Under a robot's second arm hangs a cable duct, and this post carries it while leading the cables up into the arm.

1. The arm's seat is 90 mm above the duct's. Both have a Ø36 socket, 3.5 mm deep, round a Ø30 cable hole.
2. Both neighbours have clearance holes for three M4 screws at radius 22.5, at 180° and ±105° from the arm's forward direction.
3. A cable bundle of 26 × 12 mm passes through.
4. In fast moves the duct pulls sideways with up to 150 N at the lower end.
5. Another arm swings close by: stay within Ø62.
6. The post is in plain view, indoors. Yearly need: 800.

A round post with a hole through it is a lathe job, so I turn it from 6061-T6 tube and paint its outside. Spigots, shoulders, bore and threads are masked: the spigots have only 0.03 mm of play in their sockets, less than a coat of paint takes up.

The bundle's diagonal is √(26² + 12²) = 28.6 mm, so the bore is 30 and matches the holes above and below. At each end a Ø36 spigot, 3 mm long, centres the post in its socket. The shoulders are 90 mm apart.

The screws decide the outside. M4 threads at radius 22.5 reach out to 24.5, and Ø58 leaves 4.5 mm of metal beyond them while staying inside the Ø62 limit. The threads are 11 mm deep and are tapped in a jig, so both ends line up.

Load hardly matters: 150 N × 90 mm on a section modulus of 17,800 mm³ is under 1 MPa.

CAD program (build123d, mm):

```python
"""Elbow post.

Z is the height above the robot's floor: the duct's seat is at 317 and the arm's at 407. +X is the arm's forward direction.
"""

import math
from collections import namedtuple
from functools import cache
from build123d import *

Holes = namedtuple("Holes", "at way d depth kind seat pitch", defaults=("plain", None, None))
UP = (0, 0, 1)
DOWN = (0, 0, -1)
PITCH = {3: 0.5, 4: 0.7, 5: 0.8, 6: 1.0, 8: 1.25, 10: 1.5}
RUN_OUT = 4  # pitches drilled below a blind thread
LEAD_IN = 0.5
PILOT_PLAY = 0.03
DRAFT = 1.2


def polar(r, angle, x=0, y=0):
    return x + r * math.cos(math.radians(angle)), y + r * math.sin(math.radians(angle))


def level(points, z):
    return [(p[0], p[1], z) for p in points]


def drawn_in(height, angle=DRAFT):
    return height * math.tan(math.radians(angle))


SPIGOT = 3
TUBE_D, TUBE_LOW = 58, 317
TUBE_BORE = 30
TUBE_SPIGOT = 36
TUBE_SEAT_Z = 407
TUBE_SCREW_R = 22.5
TUBE_SCREWS = [polar(TUBE_SCREW_R, angle) for angle in (180, 105, -105)]
TUBE_TAPS = [Holes(level(TUBE_SCREWS, z), way, 4, 11, "tap") for z, way in ((TUBE_LOW, UP), (TUBE_SEAT_Z, DOWN))]


def rounded(points):
    """A face on XY through corners (x, y) or (x, y, radius)."""
    runs = []
    for before, here, after in zip(points[-1:] + points[:-1], points, points[1:] + points[:1]):
        p = Vector(*here[:2])
        if len(here) < 3:
            runs.append([p])
            continue
        a, b = (Vector(*before[:2]) - p).normalized(), (Vector(*after[:2]) - p).normalized()
        half = math.acos(a.dot(b)) / 2
        leg = here[2] / math.tan(half)
        runs.append([p + a * leg, p + (a + b).normalized() * (here[2] / math.sin(half) - here[2]), p + b * leg])
    edges = []
    for run, following in zip(runs, runs[1:] + runs[:1]):
        if len(run) == 3:
            edges.append(Edge.make_three_point_arc(*run))
        edges.append(Edge.make_line(run[-1], following[0]))
    return Face(Wire(edges))


def turned(profile):
    """A body of revolution about Z through corners (r, z) or (r, z, radius)."""
    return Solid.revolve(Plane.XZ * rounded(profile), 360, Axis.Z)


def chamfered(profile):
    """The corners of a lathe profile, with each (r, z, c) broken by a chamfer of c."""
    corners = []
    for before, here, after in zip(profile[-1:] + profile[:-1], profile, profile[1:] + profile[:1]):
        if len(here) < 3:
            corners.append(here)
            continue
        for other in (before, after):
            share = here[2] / math.dist(here[:2], other[:2])
            corners.append((here[0] + (other[0] - here[0]) * share, here[1] + (other[1] - here[1]) * share))
    return corners


def drill(*patterns):
    """Cuts patterns of Holes from the part being built."""
    for holes in patterns:
        r, profile = holes.d / 2, [(0, 0)]
        if holes.seat:
            profile += [(holes.seat[0] / 2, 0), (holes.seat[0] / 2, holes.seat[1]), (r, holes.seat[1])]
        else:
            profile += [(r, 0)]
        if holes.kind == "tap":
            core, floor = r - PITCH[holes.d] / 2, holes.depth + RUN_OUT * PITCH[holes.d]
            profile += [(r, holes.depth), (core, holes.depth), (core, floor), (0, floor + drawn_in(core, 20))]
        else:
            profile += [(r, holes.depth), (0, holes.depth)]
        with Locations(*(Plane(mouth, z_dir=holes.way) for mouth in holes.at)):
            add(turned(profile), mode=Mode.SUBTRACT)


ELBOW_POST_PROFILE = chamfered([
    (TUBE_BORE / 2, TUBE_SEAT_Z + SPIGOT, LEAD_IN), ((TUBE_SPIGOT - PILOT_PLAY) / 2, TUBE_SEAT_Z + SPIGOT, LEAD_IN),
    ((TUBE_SPIGOT - PILOT_PLAY) / 2, TUBE_SEAT_Z), (TUBE_D / 2, TUBE_SEAT_Z, LEAD_IN), (TUBE_D / 2, TUBE_LOW, LEAD_IN),
    ((TUBE_SPIGOT - PILOT_PLAY) / 2, TUBE_LOW), ((TUBE_SPIGOT - PILOT_PLAY) / 2, TUBE_LOW - SPIGOT, LEAD_IN),
    (TUBE_BORE / 2, TUBE_LOW - SPIGOT, LEAD_IN)])


@cache
def make_elbow_post():
    with BuildPart() as post:
        add(turned(ELBOW_POST_PROFILE))
        drill(*TUBE_TAPS)
    return post.part


result = make_elbow_post()
```
